- This is the driven axle of a robot that runs on two greenhouse pipes. It turns with its wheels.
- Datum: the axle's middle, x along it.
- Two bearings with a 25 mm bore stand at x = ±200.
- Each wheel has a 25 mm bore and a hub from x = ±220 to ±319.5. A washer under an M8 screw holds it on from outside and must leave it 0.5 mm of end play.
- A toothed pulley with a 25 mm bore is centred at x = 95. Its belt pulls upward.
- Wheels and pulley take parallel keys 8 x 7 x 40 (DIN 6885); the wheel keys are centred at x = ±285.
- Each pipe pushes up with as much as 2,000 N at x = ±275. The pulley brings in up to 95 N m.
- Humid air, 16 hours a day. 120 are needed a year.

All the bores are 25 mm, so the axle can be one plain diameter. Bright-drawn C45 comes close enough to size to be used as it is, and only needs sawing, three keyseats and two threads.

The length is 640 mm. Each end then stands 0.5 mm proud of its wheel's hub, so the washer can be screwed tight on the axle while the wheel keeps its end play. 

The wheels overhang their bearings by 75 mm, which gives 2,000 N x 75 mm = 150 N m all the way between the bearings. The weakest section there is the pulley's keyseat, 4 mm deep: about 1,250 mm³, or 120 MPa. Torsion adds up to 34 MPa; the belt's pull bends the axle the other way. C45 yields far above that, but the axle turns under this load, so fatigue there needs a test. The three keyseats lie in line, for one clamping. The axle stays bright and is oiled against rust.

The model, in CadQuery:

```python
"""Axle."""

import cadquery as cq

AXLE_D = 25
AXLE_L = 640
KEY_W, KEY_H, KEY_L, KEY_SINK = 8, 7, 40, 4  # parallel key DIN 6885 A
PULLEY_X = 95
KEYS_X = (-285, PULLEY_X, 285)

keys = (
    cq.Workplane("XY", origin=(0, 0, AXLE_D / 2 - KEY_SINK))
    .pushPoints([(x, 0) for x in KEYS_X])
    .slot2D(KEY_L, KEY_W)
    .extrude(KEY_H)
)

result = (
    cq.Workplane("YZ")
    .circle(AXLE_D / 2)
    .extrude(AXLE_L / 2, both=True)
    .cut(keys)
    .faces(">X")
    .workplane(origin=(0, 0, 0))
    .hole(8, 24)
    .faces("<X")
    .workplane(origin=(0, 0, 0))
    .hole(8, 24)
)
```
